A worn leg frame needs a link between pelvis and thigh that lets the leg swing forward and spread sideways. The spreading axis runs fore and aft; the flexion axis runs sideways, 44 mm below it. At each, a clevis with a 12.2 mm gap holds an 8 mm pin, in bushes 10 mm outside with 1 mm flanges. Both clevises are 25 mm wide, and their arms are rounded to 15 mm about the pin; the gap ends 18 mm above the upper axis and 28 mm below the lower. Each clevis also has a 4 mm stop pin 10.5 mm from its axis: the upper one 10° inward of straight above, the lower one straight below when standing. Travel is 10° inward to 30° outward, and 20° back to 120° forward. One leg may carry 320 N; a hanging leg of 2 kg can swing against the stops. Both sides together take 120 a year.

Two tongues at right angles, milled from one piece of 7075-T6, do it without a joint between them. Each is 10 mm thick; with two flanges that fills 12 of the 12.2 mm gap. The eyes have a 15 mm radius and a 10 mm reamed bore for the bushes.

The stops are curved slots in the tongues themselves, so they need no extra parts and no room outside the clevis. Between bore and slot 3.4 mm remain, and 2.4 outside it. Held level, a 2 kg leg with its weight 0.6 m down gives 12 N m, or 1.1 kN on the pin and 28 MPa on the slot's end. A swing hits harder: let go at 30° outward, the leg reaches the inward stop with 1.4 J. Its 20 x 2 mm aluminium tubes give way by about 1 mm for each 4.5 N at 0.6 m, so the blow peaks near 110 N there. That is 67 N m, 6.4 kN on the pin and 160 MPa on the slot's end, a third of what 7075-T6 yields at. The back stop takes more. Let go at 120° forward, the leg comes down with 17 J; but the knee folds as the thigh stops, so shank and boot swing on, and about 2 J are left for the stop. The thigh's tubes give way by about 1 mm for each 18 N at the knee, 0.47 m down, so the blow peaks near 270 N there. That is 125 N m, 12 kN on the pin and 300 MPa on the slot's end, three fifths of that yield.

With the upper pin set 10° inward, its slot becomes symmetric, from 20° one way to 20° the other. So one shape fits both legs.

The part in FreeCAD (millimetres):

```python
"""Hip cross, about the middle of the flexion axis: x to the wearer's left, y to the back, z up."""

import math
import FreeCAD as App
import Part
from FreeCAD import Vector

X, Y, Z = Vector(1, 0, 0), Vector(0, 1, 0), Vector(0, 0, 1)
HIP_SPREAD = (-10, 30)
HIP_FLEXION = (-20, 120)
LEAD = 0.4  # lead-in chamfers
EYE_R, TONGUE = 15, 10
STOP_PIN, STOP_PLAY, STOP_R = 4, 0.2, 10.5
CROSS = 44


def polar(r, angle):
    return Vector(r * math.cos(math.radians(angle)), r * math.sin(math.radians(angle)), 0)


def lobe(r, half, reach, angle):
    """An eye of radius r whose flanks run to a straight foot, reach away at that angle and twice half wide."""
    touch = polar(r, math.degrees(math.atan2(half, reach) + math.acos(r / math.hypot(half, reach))))
    below = Vector(touch.x, -touch.y, 0)
    corners = [touch, Vector(reach, half, 0), Vector(reach, -half, 0), below]
    edges = [Part.LineSegment(a, b).toShape() for a, b in zip(corners, corners[1:])]
    edges.append(Part.Arc(below, Vector(-r, 0, 0), touch).toShape())
    return Part.Face(Part.Wire(edges)).rotated(Vector(0, 0, 0), Z, angle)


def stop_slot(r, start, end, pin=STOP_PIN):
    """The curved slot in which a stop pin runs from one angle to the other."""
    play = math.degrees(STOP_PLAY / 2 / r)
    start, end = start + play, end - play
    middle = (start + end) / 2
    half = (pin + STOP_PLAY) / 2
    inner, outer = r - half, r + half
    arcs = [
        Part.Arc(polar(outer, start), polar(outer, middle), polar(outer, end)),
        Part.Arc(polar(outer, end), polar(r, end) + polar(half, end + 90), polar(inner, end)),
        Part.Arc(polar(inner, end), polar(inner, middle), polar(inner, start)),
        Part.Arc(polar(inner, start), polar(r, start) + polar(half, start - 90), polar(outer, start)),
    ]
    return Part.Face(Part.Wire([arc.toShape() for arc in arcs]))


def tongue(eye, slot):
    """The eye less its slot, as thick as a tongue and centred on the XY plane."""
    solids = [face.translated(Z * (-TONGUE / 2)).extrude(Z * TONGUE) for face in (eye, slot)]
    return solids[0].cut(solids[1])


def reamed(shape, at, along, d, depth):
    """The shape with a hole right through it and a lead-in chamfer at its mouth."""
    mouth = d / 2 + LEAD + 1
    drill = Part.makeCylinder(d / 2, depth + 2, at - along, along)
    countersink = Part.makeCone(mouth, 0, mouth, at - along, along)
    return shape.cut(drill).cut(countersink)


def make_hip_cross():
    # two crossed tongues: flexion below, spread above
    flexion = tongue(
        lobe(EYE_R, EYE_R - 3, CROSS - EYE_R - 1, 90),
        stop_slot(STOP_R, 270 - HIP_FLEXION[1], 270 - HIP_FLEXION[0]),
    )
    flexion = flexion.rotated(Vector(0, 0, 0), Vector(1, 1, 1), 120)  # x to y, y to z, z to x
    spread = tongue(
        lobe(EYE_R, EYE_R - 3, CROSS - 21, -90),
        stop_slot(STOP_R, *(90 + a - sum(HIP_SPREAD) / 2 for a in HIP_SPREAD)),
    )
    spread = spread.rotated(Vector(0, 0, 0), X, 90).translated(Z * CROSS)
    part = flexion.fuse(spread).removeSplitter()
    part = reamed(part, Vector(TONGUE / 2, 0, 0), X * -1, 10, TONGUE)
    return reamed(part, Vector(0, TONGUE / 2, CROSS), Y * -1, 10, TONGUE)


result = make_hip_cross()
Part.show(result)
```
